- Moving half of an auxiliary contact: joins two fixed tips to keep a contactor's 220 V coil fed, at an estimated 0.1 A.
- Datum: axis of the guide pin, on the carrier's seat. The bridge lies along x.
- Guide pin: 4 mm in diameter.
- Seat: 8.7 mm wide along x. An upright face beside it, 4.2 mm from the pin's axis, can stop rotation.
- Spring on top: 5.4 mm outside, pressing with 2.1 N when closed.
- Contacts: one rivet at x = ±11.5 each, with a 2 mm shank and a 4 mm silver head underneath.
- Motion: the carrier moves 6 mm. The bridge lands after 4 mm, then lifts 2 mm off its seat and must level itself on both tips.
- Room: screw collars stand at x = ±16.6.
- Yearly need: 100,000, for cabinet air of -5 to +50 °C.

Two rivets, a pin and a spring define a small flat lever. It is pierced and blanked from 1 mm brass, which conducts well and stays stiff.

The arms are 5.5 mm wide with round ends, 28.5 mm overall, so each end stays 2.4 mm from the screw collars. The middle widens to 10 × 8 mm. Its straight edge lies about 0.2 mm from the carrier's upright face, which stops the bridge turning off its tips.

The 4.3 mm hole leaves 0.15 mm a side round the pin, so the bridge can slide and tilt until both tips touch.

Beside that hole (8 - 4.3) × 1 = 3.7 mm² remains, ample for 0.1 A. Bending there is at most 1.05 N × 11.5 mm = 12 N·mm. Divided by 3.7 × 1² / 6 mm³, that is 20 N/mm², far below what brass bears.

The brass is left unplated, since the silver rivets make the contact.

CAD program (FreeCAD, mm):

```python
"""Aux bridge."""

import FreeCAD as App
import Part
from FreeCAD import Vector

CLOSE_HOLE = 4.3
PLATE_W = 8
AUX_TIP_X = 11.5
AUX_BRIDGE_T = 1
ARM_X = 4.5
CONTACT_SHANK = 2

# Slot-shaped bar
r = 5.5 / 2
outline = Part.Wire([
    Part.LineSegment(Vector(-AUX_TIP_X, -r, 0), Vector(AUX_TIP_X, -r, 0)).toShape(),
    Part.Arc(Vector(AUX_TIP_X, -r, 0), Vector(AUX_TIP_X + r, 0, 0), Vector(AUX_TIP_X, r, 0)).toShape(),
    Part.LineSegment(Vector(AUX_TIP_X, r, 0), Vector(-AUX_TIP_X, r, 0)).toShape(),
    Part.Arc(Vector(-AUX_TIP_X, r, 0), Vector(-AUX_TIP_X - r, 0, 0), Vector(-AUX_TIP_X, -r, 0)).toShape(),
])
bar = Part.Face(outline).extrude(Vector(0, 0, AUX_BRIDGE_T))

# Middle plate with rounded corners
plate_l = 2 * ARM_X + 1
plate = Part.makeBox(plate_l, PLATE_W, AUX_BRIDGE_T, Vector(-plate_l / 2, -PLATE_W / 2, 0))
plate = plate.makeFillet(0.6, [e for e in plate.Edges if e.BoundBox.ZLength > AUX_BRIDGE_T / 2])

bridge = bar.fuse(plate).removeSplitter()

# Centre hole and contact holes
holes = [Part.makeCylinder(CLOSE_HOLE / 2, AUX_BRIDGE_T + 2, Vector(0, 0, -1))]
for x in (-AUX_TIP_X, AUX_TIP_X):
    holes.append(Part.makeCylinder(CONTACT_SHANK / 2, AUX_BRIDGE_T + 2, Vector(x, 0, -1)))

result = bridge.cut(holes)
Part.show(result)
```
